Design the solid insulation round one 10 kV coil of a dry transformer. Datum: mid-height, at the centre of the coil's front round; the rear round's centre is 115 behind.

- Copper, wrapped in glass mesh and held by resin spacers: turns at radius 178 to 209, up to 375 above and below the datum. Leads reach 385 above and below, and run 219 to 239 out at the front.
- Eight brass inserts, 18 across and 32 long, face forward. Two are at x 0, heights ±346, faces 271 out. Six have faces 266 out: x −25 at heights 65, 13 and −39; x 25 at 39, −13 and −65.
- An insulating cylinder inside reaches radius 161; leave 10 of air.
- The next coil is 450 away; leave 20 of air.
- The ends stay within 430 of the datum. Four supports at each press there with up to 6.5 kN, on pads 24 × 32 at radius 192: two on the front round, 48.1° forward of straight sideways, and two on the rear round, 36.5° backward of it.
- Tests: 35 kV, and 75 kV impulse.
- −25 to 155 °C, dusty air; 900 a year.

Any void next to the copper would spark, so the resin is epoxy cast under vacuum round the finished winding, with its glass mesh, spacers and inserts in place.

The walls follow the copper: bore radius 174 and outside 213, so 4 mm of reinforced resin covers each side. That leaves 13 to the inner cylinder and 24 to the next coil. The height is 835, which puts 42.5 of resin over the turns at each end, and about 33 over the leads. These solid ends also take the supports. A pad sees at most 6500 / 768 = 8.5 MPa, even if it took a support's whole load.

At the front, a flat panel 110 wide stands 248 out and covers the leads. Its sides run tangent into the round. Bosses carry the inserts a further 18 or 23 forward, which lengthens the path over dusty resin. They taper from 32 to 26 and all face the same way, so the front mould half draws straight off. The end rims have a radius of 3.

The model, in CadQuery:

```python
"""HV casting. The origin is at mid-height, 45 behind the brief's datum; the front looks toward -y."""

import math
import cadquery as cq

CORE_STEPS = ((180, 128), (170, 160), (160, 180), (140, 210), (120, 230), (100, 244), (70, 260))
CORE_Y = CORE_STEPS[-1][1] / 2
BEAM_W = 60
TIE_T = 8
TIE_STRIP_T = 2
BEAM_IN = CORE_Y + TIE_STRIP_T + TIE_T
BEAM_Y = BEAM_IN + BEAM_W / 2
FRONT_C = -45
REAR_C = 70
COIL_H = 835
HV_R = 213
HV_BORE_R, RESIN_T = 174, 4
OUTER_MESH_T, MESH_H, MESH_WINDOW = 2, 760, (100, 26)  # glass mesh in both walls; the outer one is slit where the taps come out
HV_EDGE_R = 3
PANEL_W, PANEL_Y, PANEL_R = 110, -293, 6
SECTION_H, SECTION_GAP, TAP_GAP = 170, 20, 30  # four sections in series
SECTION_IN, SECTION_OUT = HV_BORE_R + RESIN_T, HV_R - RESIN_T
STRIP_W, STRIP_T = 7.1, 3  # enamelled, with glass cloth between its layers
END_LAYERS = (22, 22, 22, 22, 22, 22, 22, 21, 21)  # turns in each layer of a terminal's section, from the bore outward
LAYERS = len(END_LAYERS)
TAPPED_Z = TAP_GAP / 2 + SECTION_H / 2  # the sections' middles
END_SECTION_Z = TAPPED_Z + SECTION_H + SECTION_GAP
CROSSOVER_Z = (TAPPED_Z + END_SECTION_Z) / 2
WINDING_SPACER_L, WINDING_SPACER_W = 25, 30  # in line with the supports
END_WALL = (COIL_H - SECTION_H) / 2 - END_SECTION_Z
WINDING_SPACERS = {"End spacer": (END_WALL, ((END_WALL - COIL_H) / 2, (COIL_H - END_WALL) / 2)),  # height, and the middles of its copies
                   "Section spacer": (SECTION_GAP, (-CROSSOVER_Z, CROSSOVER_Z)), "Middle spacer": (TAP_GAP, (0,))}
BOSS_ROOT_D, BOSS_D, BOSS_BLEND_R, BOSS_RIM_R = 32, 26, 3, 2
TERMINAL_BOSS_H, TERMINAL_Z = 23, 346
TAP_BOSS_H, TAP_X, TAP_PITCH = 18, 25, 52
TERMINAL_Y, TAP_Y = PANEL_Y - TERMINAL_BOSS_H, PANEL_Y - TAP_BOSS_H
TAPS = [(side * TAP_X, (row - side / 4) * TAP_PITCH) for side in (-1, 1) for row in (1, 0, -1)]  # left: upper half; right: lower half
TAP_LAYERS = (9, 8, 7)
UPPER_LANES, LOWER_LANES = (-5, 5, 5), (-5, -5, 5)  # each tap's lead runs so far beside its column, to pass the others
LEAD_RISE, LEAD_Y, LEAD_LAP = 8, -266, 20  # clear of a section's end; clear of its face; along an insert's back
INSERT_D = 18
INSERT_L = 32
INSERT_BACK_R = 2
INSERT_GROOVE_D, INSERT_GROOVE_W, INSERT_GROOVE_AT = 15, 4, 16
BLOCK_SEAT_R = 168  # where each support bears on a clamp beam, whose centre line is at y = BEAM_Y or -BEAM_Y
FRONT_BLOCK_A = math.degrees(math.asin((BEAM_Y + FRONT_C) / BLOCK_SEAT_R))
REAR_BLOCK_A = math.degrees(math.asin((BEAM_Y - REAR_C) / BLOCK_SEAT_R))
BLOCK_RAYS = ((FRONT_C, -FRONT_BLOCK_A), (FRONT_C, 180 + FRONT_BLOCK_A), (REAR_C, REAR_BLOCK_A), (REAR_C, 180 - REAR_BLOCK_A))


def bent_strip(points, width, thick, bend):
    """Flat stock along (y, z) points of its middle plane."""
    path = cq.Wire.makePolygon([cq.Vector(0, y, z) for y, z in points]).fillet(bend + thick / 2)
    (y0, z0), (y1, z1) = points[:2]
    start = cq.Plane(origin=(0, y0, z0), xDir=(1, 0, 0), normal=(0, y1 - y0, z1 - z0))
    return cq.Workplane(start).rect(width, thick).sweep(path)


def oblong(r, height):
    return (
        cq.Workplane("XY", origin=(0, (FRONT_C + REAR_C) / 2, -height / 2))
        .slot2D(REAR_C - FRONT_C + 2 * r, 2 * r, 90)
        .extrude(height)
    )


def ring(inside_r, outside_r, height):
    return oblong(outside_r, height).cut(oblong(inside_r, height))


def insert_body():
    """Its knurl and its groove key it in the resin; its face is y = 0."""
    groove = (
        cq.Workplane("XZ", origin=(0, INSERT_GROOVE_AT, 0))
        .circle(INSERT_D)
        .circle(INSERT_GROOVE_D / 2)
        .extrude(-INSERT_GROOVE_W)
    )
    return (
        cq.Workplane("XZ")
        .circle(INSERT_D / 2)
        .extrude(-INSERT_L)
        .faces(">Y")
        .edges()
        .fillet(INSERT_BACK_R)
        .cut(groove)
    )


def layer_y(layer, x):
    """Where a lead at x leaves a layer at the coil's front; the first layer lies at the bore."""
    r = SECTION_IN + (layer - 0.5) * (SECTION_OUT - SECTION_IN) / LAYERS
    return FRONT_C - math.sqrt(r ** 2 - (abs(x) + STRIP_W / 2) ** 2)


def lead_path(y, section_z, end, face_y, z):
    """From the last turn of a layer at y, out of the section's upper (1) or lower (-1) end, and behind the panel to the back of the insert at z."""
    start, back = section_z + end * SECTION_H / 2, face_y + INSERT_L + STRIP_T / 2
    clear = start + end * LEAD_RISE
    lap = math.copysign(LEAD_LAP, z - clear)
    return (y, start), (y, clear), (LEAD_Y, clear), (LEAD_Y, z - lap), (back, z - lap), (back, z + lap / 2)


def hv_winding(side, taps, lanes):
    """The upper (1) or lower (-1) half of a coil: one strip from its terminal, through two sections, to its first tap.

    Each section starts at the bore, at its end toward the terminal, and odd layers run toward the coil's middle.
    The other two taps are loops of the strip, drawn out where a layer ends. The halves are wound in opposite senses.
    """
    end_z, tapped_z, crossing = side * END_SECTION_Z, side * TAPPED_Z, side * CROSSOVER_Z
    first, last, half_gap = layer_y(1, 0), layer_y(LAYERS, 0), side * SECTION_GAP / 2
    start = lead_path(first, end_z, side, TERMINAL_Y, side * TERMINAL_Z)
    crossover = (last, crossing + half_gap), (last, crossing), (first, crossing), (first, crossing - half_gap)
    tap_leads = [(x + lane, lead_path(layer_y(layer, x + lane), tapped_z, -side if layer % 2 else side, TAP_Y, z))
                 for (x, z), layer, lane in zip(taps, TAP_LAYERS, lanes)]
    section = ring(SECTION_IN, SECTION_OUT, SECTION_H)
    winding = section.translate((0, 0, end_z)).union(section.translate((0, 0, tapped_z)))
    for x, path in ((0, start), (0, crossover), *tap_leads):
        winding = winding.union(bent_strip(path, STRIP_W, STRIP_T, STRIP_T).translate((x, 0, 0)))  # each is one strip, without its glass sleeve
    return winding


def make_upper_hv_winding():
    return hv_winding(1, TAPS[:3], UPPER_LANES)


def make_lower_hv_winding():
    return hv_winding(-1, TAPS[3:], LOWER_LANES)


def make_inner_mesh():
    """Wrapped tight on the inner mould to the wall's whole thickness; it centres the sections that are wound on it, and keeps the wall from cracking."""
    return ring(HV_BORE_R, SECTION_IN, MESH_H)


def winding_spacer(height):
    """Precast from the coil's own resin. Four columns of them space the sections and carry these on the mould's floor."""
    return cq.Workplane("XY").box(WINDING_SPACER_L, WINDING_SPACER_W, height)


def winding_spacers():
    """All those of one coil, in their places."""
    return [
        winding_spacer(height)
        .translate(((SECTION_IN + SECTION_OUT) / 2, 0, z))
        .rotate((0, 0, 0), (0, 0, 1), angle)
        .translate((0, centre, 0))
        for height, middles in WINDING_SPACERS.values()
        for centre, angle in BLOCK_RAYS
        for z in middles
    ]


TAP_SEATS = [(x, TAP_Y, z) for x, z in TAPS]
TERMINAL_SEATS = [(0, TERMINAL_Y, side * TERMINAL_Z) for side in (-1, 1)]


def make_outer_mesh():
    """Wound over the sections; it takes their outward thrust in a short circuit. The outer mould is spigoted on the inner one's end plates, so the wall is even."""
    windows = cq.Workplane("XZ").rarray(1, CROSSOVER_Z, 1, 3).slot2D(*MESH_WINDOW).extrude(-PANEL_Y)
    return ring(SECTION_OUT, SECTION_OUT + OUTER_MESH_T, MESH_H).cut(windows)


def resin_boss(height):
    """Round an insert, whose face is y = 0; it blends into the panel."""
    skirt = BOSS_ROOT_D / 2 + BOSS_BLEND_R
    return (
        cq.Workplane("XY")
        .polyline([
            (0, 0),
            (BOSS_D / 2, 0),
            (BOSS_ROOT_D / 2, height),
            (skirt, height),
            (skirt, height + RESIN_T),
            (0, height + RESIN_T),
        ])
        .close()
        .revolve(360, (0, 0, 0), (0, 1, 0))
        .edges(cq.selectors.RadiusNthSelector(1))
        .fillet(BOSS_BLEND_R)
        .faces("<Y")
        .edges()
        .fillet(BOSS_RIM_R)
    )


reach = FRONT_C - PANEL_Y
tangent = math.atan2(PANEL_W / 2, reach) + math.acos(HV_R / math.hypot(PANEL_W / 2, reach))  # where a facet leaves the round
facet_x, facet_y = HV_R * math.sin(tangent), FRONT_C - HV_R * math.cos(tangent)
middle = (tangent + math.pi / 2) / 2  # of the round beside a facet
round_x, round_y = HV_R * math.sin(middle), FRONT_C - HV_R * math.cos(middle)
rooms = [make_upper_hv_winding(), make_lower_hv_winding(), make_inner_mesh(), make_outer_mesh(), *winding_spacers(),
         *[insert_body().translate(seat) for seat in TAP_SEATS + TERMINAL_SEATS]]  # what is cast in
casting = (
    cq.Workplane("XY", origin=(0, 0, -COIL_H / 2))
    .moveTo(-facet_x, facet_y)
    .lineTo(-PANEL_W / 2, PANEL_Y)
    .lineTo(PANEL_W / 2, PANEL_Y)
    .lineTo(facet_x, facet_y)
    .threePointArc((round_x, round_y), (HV_R, FRONT_C))
    .lineTo(HV_R, REAR_C)
    .threePointArc((0, REAR_C + HV_R), (-HV_R, REAR_C))
    .lineTo(-HV_R, FRONT_C)
    .threePointArc((-round_x, round_y), (-facet_x, facet_y))
    .close()
    .extrude(COIL_H)
    .faces("<Y")
    .edges("|Z")
    .fillet(PANEL_R)
    .cut(oblong(HV_BORE_R, COIL_H))
    .faces("|Z")
    .edges()
    .fillet(HV_EDGE_R)
)
for boss, seats in ((resin_boss(TAP_BOSS_H), TAP_SEATS), (resin_boss(TERMINAL_BOSS_H), TERMINAL_SEATS)):
    for seat in seats:
        casting = casting.union(boss.translate(seat))
for room in rooms:
    casting = casting.cut(room)

result = casting
```
